Design the rear wing of a toy racing buggy. It is for looks, but children will knock it, so assume 10 N sideways on its end.

It sits on two upright plates, each 2.5 mm thick, 22 mm to either side of the centre line. Measure from the wing's front edge, along its chord. Each plate has a slot 2.6 mm high, open to the rear, whose closed end lies 8 mm behind that edge. Ahead of the slot the plate is solid. The slots are already tilted 11.5 degrees, so the wing needs no angle of its own.

It slides in from behind by hand and must stay put without glue or tools. Keep it within 39 mm of the centre line, inside the wheels. 50,000 a year.

The slots accept a flat sheet, so the wing is laser-cut from 2.5 mm plywood, with its face grain along the span to stiffen it between and beyond the plates.

It is halved into the plates: a notch 8 mm deep in the front edge straddles the solid wood, while the rest of the wing fills the slot. The notch is 2.3 mm wide, 0.2 mm under the plate, with 0.5 mm lead-ins. So tight a fit could split a stiff notch, so a 0.25 mm slit runs 8.5 mm deep on each side of it. That leaves cheeks 2.1 mm wide, which spring and grip. In a sideways knock an inner cheek at one plate and an outer one at the other give until their slits close. The solid wing then backs the inner one. Behind the outer one stands only a finger of wood, 3.1 mm wide at its root and tapering to a point in the rounded front corner.

The wing spans about 66 mm over its rounded tips, and its chord is 26.5 mm. Two slanted vents are cut through it.

The model, in build123d:

```python
"""Wing. Halved into both uprights; slits beside each notch let its cheeks spring."""

from build123d import *

PLY = 2.5  # three-ply basswood craft sheet; each batch is measured, and cut to its thickness
GRIP = 0.2  # a notch is so much narrower than its plate: twice the laser's scatter
SLIT = 0.25  # relief slits, which make the cheeks of a notch springy
LEAD_IN = 0.5
VENT_W, VENT_R = 2, 0.8
PANEL_Y = 22  # middle of the upright plates
WING_EDGE = [(0, 26.1, 1.5), (26.5, 33.9, 2.8), (26.5, 23.3, 2), (22, 15.5, 2)]
WING_NOTCH, WING_SLIT_L, WING_SLIT_Y = 8, 8.5, 3.4
WING_VENT_AT, WING_VENT_L, WING_VENT_ANGLE = (11, 8), 11.8, 18
FROM_LEFT = (Align.MIN, Align.CENTER)
SIDES = (-1, 1)


def outline(corners):
    """A face through corners (x, y) or (x, y, radius)."""
    points = [corner[:2] for corner in corners]
    if sum(a[0] * b[1] - b[0] * a[1] for a, b in zip(points, points[1:] + points[:1])) < 0:
        points.reverse()
    with BuildSketch() as face:
        Polygon(*points, align=None)
        for x, y, *radius in corners:
            if any(radius):
                fillet(face.vertices().sort_by_distance((x, y, 0))[0], radius[0])
    return face.sketch


def both_halves(corners):
    return [(x, -y, r) for x, y, r in corners] + corners[::-1]


half = (PLY - GRIP) / 2
notch = outline([(0, -half - LEAD_IN), (LEAD_IN, -half), (WING_NOTCH, -half), (WING_NOTCH, half), (LEAD_IN, half), (0, half + LEAD_IN)])
with BuildPart() as wing:
    with BuildSketch():
        add(outline(both_halves(WING_EDGE)))
        for side in SIDES:
            with Locations((0, side * PANEL_Y)):
                add(notch, mode=Mode.SUBTRACT)
                with GridLocations(0, 2 * WING_SLIT_Y, 1, 2):
                    Rectangle(WING_SLIT_L, SLIT, align=FROM_LEFT, mode=Mode.SUBTRACT)
            with Locations((WING_VENT_AT[0], side * WING_VENT_AT[1])):
                RectangleRounded(WING_VENT_L, VENT_W, VENT_R, rotation=side * WING_VENT_ANGLE, mode=Mode.SUBTRACT)
    extrude(amount=PLY)

result = wing.part
```
